Two gripper fingers run on this rail, which is fixed to the floor of an aluminium body. Dimensions are from the middle of its underside, X lengthwise.

- Balls of 2.5 mm run along both sides, centres at Y ±6.2, Z 6.2, between X 17 and 54 at each end. The worst contact carries about 350 N, from any direction across the rail.
- The fingers clear Y ±6.4 and Z 8.4, and their outer ends reach X ±70.2. Only the round tongues of their end plates, 1.7 mm high at the balls' height, reach further in, to Y ±5.2, to keep the balls in.
- The body has M4 threads at X ±30 and ±66, and 3 mm dowels at ±42 that stand 4 mm up.
- A 4 mm axle stands 2.2 mm up at the centre and needs support.
- The user's M4 bolts, with 7 mm heads, must pass down to the body at X ±18 and ±54.
- The shop has no formed grinding wheels. Use is indoors and dry, without a cover.
- Quantity: 3,000 a year.

A 350 N load on a 2.5 mm ball calls for a fully hard raceway, and the open guide for a stainless one, so the rail is 440C. It is sawn from flat bar, drilled and grooved soft, hardened, then ground on four faces and both raceways.

Each raceway is a Gothic arch of R1.3, 0.52 of the ball. It touches the ball at 45° above and below, so two rows take load from every side. A 0.8 mm slit at the root gives the wheel's edge room. The shop's plain wheels can't grind these flanks: a straight face laid against a hollow arc cuts into the steel on both sides of the point it should touch. Flat flanks are no way out, for under 350 N a ball would press on them with about 8,200 MPa, and hard steel takes about 4,200. Before the rail is made, its raceways must be placed with a grinding shop that dresses wheels to R1.3.

The width of 12 mm is used up: an 8 mm counterbore, then on each side 0.75 mm of steel and a groove 1.25 mm deep. Counterbores 4.2 mm deep sink the M4 heads 0.2 mm below the top. Their floors have R0.5 corners against quench cracks.

One dowel has a round hole and the other a slot, so the second only sets the angle. The length is 141.5 mm, and 7.5 mm holes pass the user's bolts.

CAD program (CadQuery, mm):

```python
"""Rail."""

from math import cos, radians, sin, sqrt, tan
import cadquery as cq

DRILL_POINT = 140
MOUTH = 0.2  # chamfer at the mouths of counterbores, reamed holes and the dowel slot
LEAD = 0.3  # lead-in for the balls at the raceways' ends
REAM_STOCK, REAM_ROOM = 0.2, 0.6  # a reamed or ground hole's pilot is so much narrower and deeper
FLOOR_Z = 20
BASE_PITCH = 36
BASE_HOLES = [((i - 1.5) * BASE_PITCH, 0) for i in range(4)]
RAIL_L, RAIL_W, RAIL_H, RAIL_EDGE = 141.5, 12, 8, 0.3
RAIL_ACCESS_D = 7.5
END_BOLT_X = 66
INNER_BOLT_X = 30  # under the closed fingers
BOLTS = [(x, 0) for x in (-END_BOLT_X, END_BOLT_X, INNER_BOLT_X, -INNER_BOLT_X)]
BOLT_HOLE_D = 4.5
BOLT_SINK_D = 8
BOLT_SINK = 4.2
BOLT_SINK_R = 0.5  # against cracks in the quench
PIN_D = 3
DOWELS = [(-42, 0), (42, 0)]
DOWEL_ROOM = 4.5
DOWEL_SLOT_L = 5  # the second dowel only clocks the rail, in a slot
SLIP = 0.03
BALL_D, BALL_Y, BALL_Z = 2.5, 6.2, 26.2
PRELOAD = 0.003  # each finger's balls are picked from grades 1 um apart, 2 to 4 um over its gauged raceways
RACE_R, CONTACT_ANGLE = 1.3, 45  # the raceways are Gothic arches of 0.52 x the ball
ARCH_OFFSET = RACE_R - (BALL_D - PRELOAD) / 2  # each flank's centre lies so far beyond the ball's
RACE_RELIEF_W, RACE_RELIEF = 0.8, 1.45  # slit for the wheel's edge and for grease, and its depth from the ball's centre
AXLE_L = 19.8
AXLE_Z = 2.4
AXLE_BORE = 4.05
AXLE_ROOM = AXLE_Z + AXLE_L - FLOOR_Z + 0.4


def point_length(d):
    return d / 2 / tan(radians(DRILL_POINT / 2))


def reamed(d, depth, play=0.0):
    """A reamed hole's room, upwards from the underside, with its pilot and chamfered mouth."""
    bore_r, pilot_r = (d + play) / 2, (d - REAM_STOCK) / 2
    pilot_depth = depth + REAM_ROOM
    return (
        cq.Workplane("XZ")
        .polyline([
            (0, 0),
            (d / 2 + MOUTH, 0),
            (bore_r, MOUTH - play / 2),
            (bore_r, depth),
            (pilot_r, depth),
            (pilot_r, pilot_depth),
            (0, pilot_depth + point_length(2 * pilot_r)),
        ])
        .close()
        .revolve(360, (0, 0), (0, 1))
    )


def raceway(y, z, length):
    """The room of one ball row: two Gothic arches face to face, each with a relief at its root."""
    angle = radians(CONTACT_ANGLE)
    root = sqrt(RACE_R**2 - (ARCH_OFFSET * sin(angle)) ** 2) - ARCH_OFFSET * cos(angle)
    u, v = (RACE_R - ARCH_OFFSET) * cos(angle), (RACE_R - ARCH_OFFSET) * sin(angle)
    return (
        cq.Workplane("YZ", origin=(-length / 2, y, z))
        .moveTo(root, 0)
        .threePointArc((u, v), (0, root))
        .threePointArc((-u, v), (-root, 0))
        .threePointArc((-u, -v), (0, -root))
        .threePointArc((u, -v), (root, 0))
        .close()
        .extrude(length)
        .moveTo(0, 0)
        .rect(2 * RACE_RELIEF, RACE_RELIEF_W)
        .extrude(length)
    )


def race_mouth(end, y, z, length):
    """Lead-in for the balls, at one end of a raceway."""
    cone = cq.Solid.makeCone(
        BALL_D / 2 + LEAD, BALL_D / 2 - LEAD, 2 * LEAD,
        pnt=cq.Vector(end * length / 2, y, z), dir=cq.Vector(-end, 0, 0),
    )
    return cq.Workplane(obj=cone)


def rims(part, d, z):
    """The round edges of one diameter at one height."""
    return part.edges("%CIRCLE").filter(
        lambda e: abs(e.radius() - d / 2) < 1e-3 and abs(e.Center().z - z) < 1e-3
    )


rail = (
    cq.Workplane("XY")
    .box(RAIL_L, RAIL_W, RAIL_H, centered=(True, True, False))
    .edges("|X")
    .chamfer(RAIL_EDGE)
)
for y in (-BALL_Y, BALL_Y):
    rail = rail.cut(raceway(y, BALL_Z - FLOOR_Z, RAIL_L))
    for end in (-1, 1):
        rail = rail.cut(race_mouth(end, y, BALL_Z - FLOOR_Z, RAIL_L))

rail = (
    rail.faces(">Z")
    .workplane(origin=(0, 0, RAIL_H))
    .pushPoints(BASE_HOLES)
    .hole(RAIL_ACCESS_D)
    .pushPoints(BOLTS)
    .cboreHole(BOLT_HOLE_D, BOLT_SINK_D, BOLT_SINK)
)
rail = rims(rail, BOLT_SINK_D, RAIL_H).chamfer(MOUTH)
rail = rims(rail, BOLT_SINK_D, RAIL_H - BOLT_SINK).fillet(BOLT_SINK_R)

rail = rail.cut(reamed(AXLE_BORE, AXLE_ROOM))
rail = rail.cut(reamed(PIN_D, DOWEL_ROOM, SLIP).translate((*DOWELS[0], 0)))

# A dowel's slot along x, with a chamfered mouth.
slot = (
    cq.Workplane("XY", origin=(*DOWELS[1], 0))
    .slot2D(DOWEL_SLOT_L + SLIP, PIN_D + SLIP)
    .extrude(DOWEL_ROOM)
)
slot_x, slot_y = DOWELS[1]
rail = (
    rail.cut(slot)
    .edges(cq.selectors.BoxSelector(
        (slot_x - DOWEL_SLOT_L, slot_y - PIN_D, -0.1),
        (slot_x + DOWEL_SLOT_L, slot_y + PIN_D, 0.1),
    ))
    .chamfer(MOUTH)
)

result = rail
```
